Metal blanks, wet with coolant, are held between two aluminium gripper fingers. Bare metal would slip and mark them, so something softer has to lie between.
- Each finger is 20 mm wide and has a 16 mm vee across it. Beyond the vee, 9 mm of flat face is left to the tip. On the other side there is 12 mm.
- Flat blanks bear on both flats. Round ones, 28 to 32 mm across, lie along the vee and should touch the soft parts only. The vee is about 2.7 mm deep.
- Grip is 240 N a finger with air, and 80 N from springs without it.
- A 3 kg blank must not drop on the springs alone.
- Worn parts are replaced on site.
- Four to a robot, 2,000 a year.

On the springs alone, two fingers press with 160 N in all, and the blank weighs 29 N. Friction of 0.19 is enough. Nitrile gives about 0.5 when dry and stands oil and coolant; wet grip has to be tested.

The pad is 14.5 × 18 mm. Of its length, 8.5 mm lies on the 9 mm flat at the tip, and 6 mm bends by 20.6° over the vee's lip and lines its side. The same piece, turned round, serves the other side of the vee. Under flat work two pads share 240 N, so each sees 120 / 153 = 0.8 MPa.

It is 1.5 mm thick. A pad of 8 mm, on the flat only, would do for flat blanks but not for round ones. Set 0.5 mm back from the vee, the pads' edges would be 17 mm apart. A Ø28 bar would then dip 2.9 mm below their faces and stay about 0.6 mm clear of the vee's sides. It would touch rubber only as long as the pads' edges gave less than that, and at full grip they give more. Each edge would carry 120 N over 18 mm, or 6.7 N/mm. Sunk by 0.6 mm, the bar bears on a band only 0.8 mm wide, which would have to stand about 8 MPa; nitrile of 70 Shore A gives way there at 3 MPa or less.

Round blanks would press through to the aluminium and be marked. That is why the pad runs on into the vee, where round work lies on its face. Each side takes 240 / (2 × cos 20.6°) = 128 N over 18 mm, or 7.1 N/mm. Sunk by 0.4 mm, a Ø28 bar bears on a band 6.6 mm wide, at 1.1 MPa. With a modulus of about 5.5 MPa, the rubber gives 1.1 / 5.5 × 1.5 = 0.3 mm on average over that band, which agrees with 0.4 mm at its middle. About 1.1 mm of rubber is left over the aluminium; that has to be tested at full grip.

A flat shape in sheet rubber is die-cut in one stroke. The corners are rounded by 1.5 mm, so that they don't start to peel. The pad is glued on, which leaves no screw head to mark the work, and a worn one is scraped off and replaced.

The model, in build123d, shows the pad flat, as it is cut:

```python
"""Finger pad, drawn flat as it is cut. One lies on each side of the vee and bends over its lip: flat work bears on the flats, round work on the lined sides of the vee."""

import math
from types import SimpleNamespace as Sizes
from build123d import *

GASKET_SHEET = 1.5
FINGER = Sizes(t=10, w=20, reach=68, inner=-12, vee=3, vee_z=51, vee_w=16, pad=(8.5 + 6, 18))  # of the pad, 8.5 lies on the flat and 6 down the side of the vee
ADD = Mode.ADD
CUT = Mode.SUBTRACT


def grid(x, y, at=(0, 0)):
    return [(at[0] + i * x / 2, at[1] + j * y / 2) for i, j in ((1, 1), (-1, 1), (-1, -1), (1, -1))]


def outline(points):
    """A polygon; a third number rounds that corner."""
    corners = []
    if sum(a[0] * b[1] - a[1] * b[0] for a, b in zip(points, [*points[1:], points[0]])) < 0:
        points = points[::-1]
    for before, here, after in zip([points[-1], *points], points, [*points[1:], points[0]]):
        p, r = Vector(*here[:2]), here[2] if len(here) > 2 else 0
        a, b = (Vector(*before[:2]) - p).normalized(), (Vector(*after[:2]) - p).normalized()
        half = math.radians(a.get_angle(b)) / 2
        corners.append((p + a * (r / math.tan(half)), p + (a + b).normalized() * (r / math.sin(half) - r), p + b * (r / math.tan(half))) if r > 0 else (p, None, p))
    edges = []
    for (start, middle, end), following in zip(corners, corners[1:] + corners[:1]):
        edges += [Edge.make_three_point_arc(start, middle, end)] if middle else []
        edges += [Edge.make_line(end, following[0])] if (end - following[0]).length > 1e-6 else []
    return Face(Wire(edges))


def oblong(w, h, r=0, at=(0, 0)):
    return outline([(*p, r) for p in grid(w, h, at)])


def prism(face, z0, z1, at=Plane.XY, draft=0, edge=0):
    """A face drawn from z0 to z1 of a plane; it narrows by the draft, and its far edge is rounded."""
    rise = (0, 0, abs(z1 - z0))
    solid = Solid.extrude_taper(face, rise, draft) if draft else Solid.extrude(face, rise)
    if edge:
        solid = solid.fillet(edge, solid.faces().sort_by(Axis.Z)[-1].edges())
    return (solid if z1 > z0 else solid.mirror(Plane.XY)).moved(at.location * Pos(0, 0, z0))


def pad(face, z0, z1, at=Plane.XY, draft=0, edge=0, mode=ADD):
    add(prism(face, z0, z1, at, draft, edge), mode=mode)


def flat_piece(face, thickness, *cuts):
    """A piece of sheet, less its cut-outs."""
    with BuildPart() as piece:
        pad(face, 0, thickness)
        for cut in cuts:
            pad(cut, -1, thickness + 1, mode=CUT)
    return piece.part


result = flat_piece(oblong(*FINGER.pad, 1.5), GASKET_SHEET)
```
